A hand-turned shaft in a spring mechanism. Depths count forward from the mounting face.

- Handle: Ø20 bar, one key 10 wide, 3 high and 20 long, entering at depth 161. The key points down at rest. Torque 75 N·m.
- Rear bush: bore 16, rear face at 28, with a 1 mm shim and a clip for a Ø12 groove behind it.
- Front bush: bore 20, depth 118.3 to 124.
- Two free-turning hubs, bore 16, fill depth 34 to 93.5. The rear one passes up to 5.8 kN sideways at about depth 59.
- A driver (94 to 102) and a cam (108.5 to 111.5) turn with the shaft. Their holes are Ø20.2 with flats 17.2 apart, upright at rest.
- All of these slide on from the rear.
- Travel 180° clockwise, ended by two Ø12 posts 26 mm off the axis, at 315° and 90° (anticlockwise from the right, seen from the front), reaching from depth 122 to 152.
- Door interlock, on the earth shaft only: a finger 8 wide, at depth 154 to 158, stands 15 mm above the axis and keeps the cable door shut. Once the stroke has brought the slot up, it can drop 10 mm through the slot into the socket, where it locks the shaft and bars the handle while the door is off.
- Indoor, greased. Two per switch, 4,000 a year.

Bending governs. With bushes at about 31 and 121, 5.8 kN at 59 gives 5.8 × 28 × 62 / 90 = 112 N·m, or 282 MPa on the Ø15.92 spindle. That calls for 42CrMo4, turned between chuck and centre.

Diameters grow from rear to front, so everything slides on from behind: Ø15.92 for the hubs, Ø19.92 for driver, cam and front bush, and a Ø28 head that rests on the bush's flange. Two flats, 16.92 apart, turn driver and cam. At 75 N·m they leave under 80 MPa of shear. They run out before depth 117, short of the bush.

The socket is 20.5 mm wide and 22 deep, with a 10.5 mm slot right through the wall, which a cutter reaches from the side. The interlock's finger drops through it, so a blind keyway won't do. The key presses on its flank with no more than about 120 MPa.

A cross hole of 7.98 mm at depth 129, behind the socket's floor, grips an 8 mm dowel pin that meets the posts.

The model, in CadQuery:

```python
"""Operating shaft. The socket's one slot points down at rest, and up after the stroke."""

from math import asin, degrees
import cadquery as cq

RUN = 0.08
PIN_GRIP = 0.02  # holes that hold a dowel pin are reamed so much under its size
PLATE_T = 4
REAR_DEPTH = 30
MIDDLE_DEPTH = 118
OUTER_DEPTH = MIDDLE_DEPTH + PLATE_T
SHAFT_D, SPINDLE_D, SHAFT_FLATS, SOCKET_D, SOCKET_DEPTH = 20, 16, 17, 28, 161
SOCKET_BORE, SOCKET_SLOT = (20.5, 22), (10.5, 21)  # for a handle of 20 whose one key, 10 wide, 3 high and 20 long, goes right in
BUSH_FLANGE = 2
END_PLAY, SHIM_T = 0.2, 1
CAM_T = 3
CRANK_DEPTH, CRANK_W = 69.5, 24
CAM_DEPTH = 108.5
HANDLE_THROW = 180
HANDLE_STOP_D = 12
HANDLE_STOP_R = 26
HANDLE_STOP_ANGLE = 90
HANDLE_PIN_D = 8
HANDLE_PIN_DEPTH = 129
PIN_TO_STOP = degrees(asin((HANDLE_STOP_D + HANDLE_PIN_D) / 2 / HANDLE_STOP_R))
HANDLE_PIN_ANGLE = HANDLE_STOP_ANGLE + PIN_TO_STOP + HANDLE_THROW


def stepped(start, *steps):
    """A turned body along z from start; each step is (diameter, the z at which it ends)."""
    points, z = [(0, start)], start
    for diameter, end in steps:
        points += [(diameter / 2, z), (diameter / 2, end)]
        z = end
    return cq.Workplane("XZ").polyline(points + [(0, z)]).close().revolve(360, (0, 0, 0), (0, 1, 0))


FLATS_DEPTHS, RUN_OUT_R = (CRANK_DEPTH + CRANK_W + END_PLAY, CAM_DEPTH + CAM_T + 1.5), 5
SHAFT_CLIP_DEPTH = REAR_DEPTH - BUSH_FLANGE - SHIM_T - 0.1  # the shim is chosen from 0.5 to 1.5 to suit the plates' thickness


def operating_shaft_blank():
    clip, head = SHAFT_CLIP_DEPTH, OUTER_DEPTH + BUSH_FLANGE + 0.1
    return (
        stepped(
            clip - 4.5, (SPINDLE_D - RUN, clip - 1.35), (12, clip), (SPINDLE_D - RUN, FLATS_DEPTHS[0]), (SHAFT_D - RUN, head), (SOCKET_D, SOCKET_DEPTH),
        )
        .faces(">Z").workplane(origin=(0, 0, SOCKET_DEPTH))
        .hole(SOCKET_BORE[0], SOCKET_BORE[1])
        .faces("<Z or >Z").edges().chamfer(0.8)
    )


start, end = FLATS_DEPTHS
socket_slot = (
    cq.Workplane("XY", origin=(0, 0, SOCKET_DEPTH - SOCKET_SLOT[1]))
    .center(0, -SOCKET_D / 2)
    .rect(SOCKET_SLOT[0], SOCKET_D)
    .extrude(SOCKET_SLOT[1])
)
# Flats for driver and cam, which run out short of the front bush
flats = (
    cq.Workplane("XZ")
    .pushPoints([(s * ((SHAFT_FLATS - RUN) / 2 + RUN_OUT_R), start) for s in (-1, 1)])
    .slot2D(2 * (end - start) + 2 * RUN_OUT_R, 2 * RUN_OUT_R, 90)
    .extrude(SHAFT_D, both=True)
)
pin_hole = (
    cq.Workplane("YZ", origin=(0, 0, HANDLE_PIN_DEPTH))
    .circle((HANDLE_PIN_D - PIN_GRIP) / 2)
    .extrude(SOCKET_D, both=True)
    .rotate((0, 0, 0), (0, 0, 1), HANDLE_PIN_ANGLE)
)

result = operating_shaft_blank().cut(socket_slot).cut(flats).cut(pin_hole)
```
